When the propeller pulls away from the vehicle with 100 N, this part keeps the rotor in its motor. It sits on the shaft's end behind the motor's mounting face, inside a 20 mm hole in the vehicle's plate, with 10 mm free behind the face. The shaft there is 7.95 mm across and ends 7 mm behind the face; it has a notch 4.6 mm long, centred 3.4 mm behind the face, with its floor 3 mm from the axis. A bearing lies flush in the face: its turning inner ring is 8 mm inside and 12.5 mm outside, and everything beyond that stands still. The end play of 0.1 mm is set at assembly, and the part must come off again for a bearing change. It lives in sea water; 3,000 a year.

A turned ring of 6061-T6, anodised, is enough for 100 N. It is 18 mm across, so it clears the plate's hole by 1 mm all round, and its 8 mm bore slides on the shaft.

Only the inner ring may be touched. A boss 11.5 mm across therefore stands 0.4 mm proud toward the bearing, with a sloping flank, and the rest of the face stays back. On the boss's flat ring 100 N gives about 2 MPa.

One M4 cross hole, 3.4 mm behind the mounting face, takes a set screw that enters the shaft's notch. The notch is 0.6 mm longer than the screw is thick, so the collar can be pushed up to a feeler before the screw is tightened. With a 5 mm screw on the notch's floor, its head lies 1 mm below the surface. The hole is countersunk to 4.9 mm, and one key frees the collar again. The screw goes in with medium thread locker, which a key still undoes: if it worked loose by 1 mm, it would leave the notch and let the rotor go.

The model, in build123d:

```python
"""Collar."""

import functools
from build123d import *

EDGE = 0.2  # broken edges
LEAD_IN = 0.3
SHAFT_D = 8
M4 = 4
SINK_D = 4.9  # at the mouth of the M4 hole
COLLAR_D, COLLAR_PROUD, COLLAR_L = 18, 7, 6.5
COLLAR_BACK = COLLAR_L - COLLAR_PROUD
COLLAR_BOSS_D = 11.5  # bears on the inner ring only
END_PLAY = 0.1  # set with a feeler
COLLAR_SCREW_Z = -3.4


def corners_at(sketch, *points):
    """The corners of a section that lie at these (radius, z)."""
    return [sketch.vertices().sort_by_distance((r, z, 0))[0] for r, z in points]


def cross_thread(outside):
    """A countersunk M4 hole along x, from a hub of this diameter to its axis."""
    with BuildPart() as hole:
        with BuildSketch():
            Polygon((0, 0), (outside / 2, 0), (outside / 2, SINK_D / 2), ((outside - SINK_D + M4) / 2, M4 / 2), (0, M4 / 2), align=None)
        revolve(axis=Axis.X)
    return hole.part


@functools.cache
def make_collar():
    """Holds the rotor against thrust away from the vehicle. z runs from the mounting face into the motor."""
    back, screw_hole = COLLAR_BACK, cross_thread(COLLAR_D)
    with BuildPart() as collar:
        with BuildSketch(Plane.XZ) as section:
            Polygon((SHAFT_D / 2, -COLLAR_PROUD), (COLLAR_D / 2, -COLLAR_PROUD), (COLLAR_D / 2, back), (COLLAR_BOSS_D / 2 - back - END_PLAY, back),
                    (COLLAR_BOSS_D / 2, -END_PLAY), (SHAFT_D / 2, -END_PLAY), align=None)
            chamfer(corners_at(section, (SHAFT_D / 2, -COLLAR_PROUD), (COLLAR_D / 2, -COLLAR_PROUD), (COLLAR_D / 2, back)), EDGE)
            chamfer(corners_at(section, (SHAFT_D / 2, -END_PLAY)), LEAD_IN)
        revolve(axis=Axis.Z)
        with Locations(Location((0, 0, COLLAR_SCREW_Z), (0, 0, 180))):
            add(screw_hole, mode=Mode.SUBTRACT)
    return collar.part


result = make_collar()
```
